A drone's belly cover is held on the right by a draw latch and a safety plate, both screwed to a fuselage shell only 1.3 mm thick. This pad backs them from inside and guides the cover as it closes. Measure aft from the latch's centreline and up from the cover's top edge. The latch's screws lie at 0 aft, 15 and 31 mm up; the plate's at 36 and 50 mm aft, 28 mm up. All are 2.2 mm tapping screws that reach 8.5 and 7.5 mm in from the shell's outer face. The cover has its own reinforcement inside, from 15 mm ahead to 59 mm aft, which rises 1.5 mm above the edge. A deck lies 43 mm up. Air load pulls the latch with about 40 N. 100 a year.

The pad must fit a shell curved both ways, and only 100 are needed, so it is printed in PA12 from nylon powder and bonded in.

The plate is 130 mm long and at most about 3 mm thick, with its outer face shaped to the shell. That is too thin for the screws, so each gets a 7 mm boss that reaches 9.5 mm in from the shell's outer face, with a 1.8 mm pilot hole. The screws then hold along most of their length, and the 40 N goes through the bond into a wide area of shell.

Two lips, each 22 mm wide, reach 10 mm below the cover's edge and lead the cover flush with the fuselage. Between them the pad stops 3 mm above the edge. This leaves 6 mm at each side of the cover's reinforcement and 1.5 mm above it. The top ends 40 mm up, clear of the deck.

The model, in build123d:

```python
"""Right latch pad. Backs the draw latch and the safety plate; its two lips guide the belly cover.
x runs aft from the drone's nose, y to the right from its middle, and z up. The latch's centreline lies at x = 703, the line of the cover's top edge at z = 245."""

import math
from bisect import bisect
from functools import cache
from itertools import accumulate
from build123d import *

HULL_WALL = 1.3
FIT = 0.12
HULL = (
    (0, 0, 203, 203, 203, 2, 2),
    (25, 44, 159, 210, 266, 2.1, 2.1),
    (100, 84, 130, 220, 322, 2.2, 2.2),
    (250, 118, 112, 233, 371, 2.4, 2.4),
    (450, 132, 109, 247, 401, 2.5, 2.5),
    (650, 134, 109, 250, 408, 2.5, 2.5),
    (880, 131, 113, 252, 407, 2.5, 2.5),
    (1100, 111, 137, 262, 402, 2.4, 2.4),
    (1345, 79, 195, 288, 391, 2.2, 2.2),
    (1600, 53, 254, 313, 377, 2.1, 2.1),
    (1780, 43, 283, 326, 371, 2, 2),
    (1865, 40, 290, 330, 370, 2, 2),
    (1940, 40, 290, 330, 370, 2, 2),
)
BELLY_COVER = ((485, 80), (866, 80), (866, 245, 45), (529, 245, 45))  # its upper edge stays below the widest line
LATCH_X, CATCH_X, LATCH_Z = 703, 746, 258
DECK_Z = 288


def sin(degrees):
    return math.sin(math.radians(degrees))


def cos(degrees):
    return math.cos(math.radians(degrees))


def bar(at, d, z0, z1):
    """A cylinder along the z axis of a location."""
    return (at * Pos(0, 0, z0)) * Solid.make_cylinder(d / 2, z1 - z0)


@cache
def outline(points, grow=0.0):
    """A polygon of (x, y) or (x, y, corner radius)."""
    with BuildSketch() as sketch:
        Polygon(*[p[:2] for p in points], align=None)
        for x, y, radius in (p for p in points if len(p) > 2):
            fillet(sketch.vertices().sort_by_distance((x, y, 0))[0], radius)
        if grow:
            offset(amount=grow, kind=Kind.INTERSECTION)
    return sketch.face()


def sideways(face, y0=-200, y1=200):
    """A side view (x, z) drawn out across the aircraft."""
    return Solid.extrude(Plane.XZ.offset(-y0) * face, (0, y1 - y0, 0))


def fair(knots, rows):
    """A smooth run through rows of sizes that never overshoots them."""
    rates = [[(v - u) / (q - p) for u, v in zip(a, b)] for a, b, p, q in zip(rows, rows[1:], knots, knots[1:])]
    slopes = [rates[0], *([2 * p * q / (p + q) if p * q > 0 else 0 for p, q in zip(a, b)] for a, b in zip(rates, rates[1:])), rates[-1]]

    def row(s):
        k = min(max(bisect(knots, s) - 1, 0), len(knots) - 2)
        h = knots[k + 1] - knots[k]
        t = (s - knots[k]) / h
        return [(1 + 2 * t) * (1 - t) ** 2 * a + t * (1 - t) ** 2 * h * p + t * t * (3 - 2 * t) * b + t * t * (t - 1) * h * q
                for a, b, p, q in zip(rows[k], rows[k + 1], slopes[k], slopes[k + 1])]
    return row


@cache
def surface(rows):
    """The right side of a fuselage or boom, as a point for a place along it and an angle up from its keel; and the place for an x."""
    start, length = rows[0][0], (rows[-1][0] - rows[0][0]) * (2 if rows[-1][1] else 1)
    place = lambda x: math.acos(1 - 2 * (x - start) / length)
    sizes = cache(fair([place(r[0]) for r in rows], [r[1:] for r in rows]))

    def point(s, angle):
        half, keel, mid, crown, low, high = sizes(s)
        rise, n = (keel - mid, low) if angle < 90 else (crown - mid, high)
        r = (abs(cos(angle)) ** n + abs(sin(angle)) ** n) ** (-1 / n)
        y = half * r * sin(angle)
        draft = math.copysign(0.05 * (n - 2) * y, rise)
        return Vector(start + length * (1 - math.cos(s)) / 2, y, mid + (rise - draft) * r * abs(cos(angle)))
    return point, place


def normal(rows, s, angle):
    point = surface(rows)[0]
    return (point(s, angle + 0.05) - point(s, angle - 0.05)).cross(point(s + 1e-4, angle) - point(s - 1e-4, angle)).normalized()


@cache
def spot(x, z):
    """The place on the fuselage's right side at x and z (or on its "crown" or "keel"), with its z axis pointing out."""
    point, place = surface(HULL)
    angle = {"keel": 0, "crown": 180}[z] if isinstance(z, str) else min((k / 4 for k in range(721)), key=lambda a: abs(point(place(x), a).Z - z))
    out = normal(HULL, place(x), angle)
    out = Vector(out.X, 0 if isinstance(z, str) else out.Y, out.Z).normalized()
    return Plane(point(place(x), angle), x_dir=Vector(1, 0, 0) - out * out.X, z_dir=out).location


def body(rows, stations, inset, whole):
    """A fuselage or boom, or its right half, lofted through sections that lie inset under its skin."""
    point, place = surface(rows)
    sections = []
    for x in stations:
        s = place(x)
        run = [0, *accumulate((point(s, a + 2) - point(s, a)).length for a in range(0, 180, 2))]
        spots = [(bisect(run, d := run[-1] * k / 20) - 1, d) for k in range(1, 20)]
        angles = [0, *(2 * (i + (d - run[i]) / (run[i + 1] - run[i])) for i, d in spots), 180]
        points = [point(s, a) - normal(rows, s, a) * inset for a in angles]
        end = points[10].X if x in (stations[0], stations[-1]) else None
        points = [Vector(p.X if end is None else end, p.Y if 0 < k < 20 else 0, p.Z) for k, p in enumerate(points)]
        ways = [(point(s, a + 0.1) - point(s, a)).normalized() * (points[1] - points[0]).length for a in (0, 179.9)]
        side = Edge.make_spline(points, ways, parameters=list(range(21)), scale=False)
        sections.append(Wire([side, side.mirror(Plane.XZ) if whole else Edge.make_line(points[-1], points[0])]))
    return Solid.make_loft(sections)


@cache
def hull(inset=0.0, start=0, end=1500, whole=True):
    """The fuselage's body between two x."""
    first, last = math.sqrt(max(start, 0.06)), math.sqrt(end)
    count = max(round((last - first) / (0.4 if start else 1.1)), 6)
    return body(HULL, [(first + (last - first) * k / count) ** 2 for k in range(count + 1)], inset, whole)


ROOM = HULL_WALL + FIT
LATCH_AT, CATCH_AT = spot(LATCH_X, LATCH_Z), spot(CATCH_X, LATCH_Z)  # their y points down
LATCH_SCREWS = [LATCH_AT * Pos(0, y) for y in (-18, -2)]
CATCH_SCREWS = [CATCH_AT * Pos(x, -15) for x in (-7, 7)]

top, edge = DECK_Z - 3, BELLY_COVER[2][1]
face = outline(((660, top), (660, edge - 10, 4), (682, edge - 10, 4), (682, edge + 3), (768, edge + 3), (768, edge - 10, 4), (790, edge - 10, 4), (790, top)))
with BuildPart() as part:
    add(sideways(face, 129.5, 140))
    add([bar(at, 7, -9.5, 0) for at in LATCH_SCREWS + CATCH_SCREWS])
    add(hull(ROOM), mode=Mode.INTERSECT)
    add([bar(at, 1.8, -10, 0) for at in LATCH_SCREWS + CATCH_SCREWS], mode=Mode.SUBTRACT)

result = part.part
```
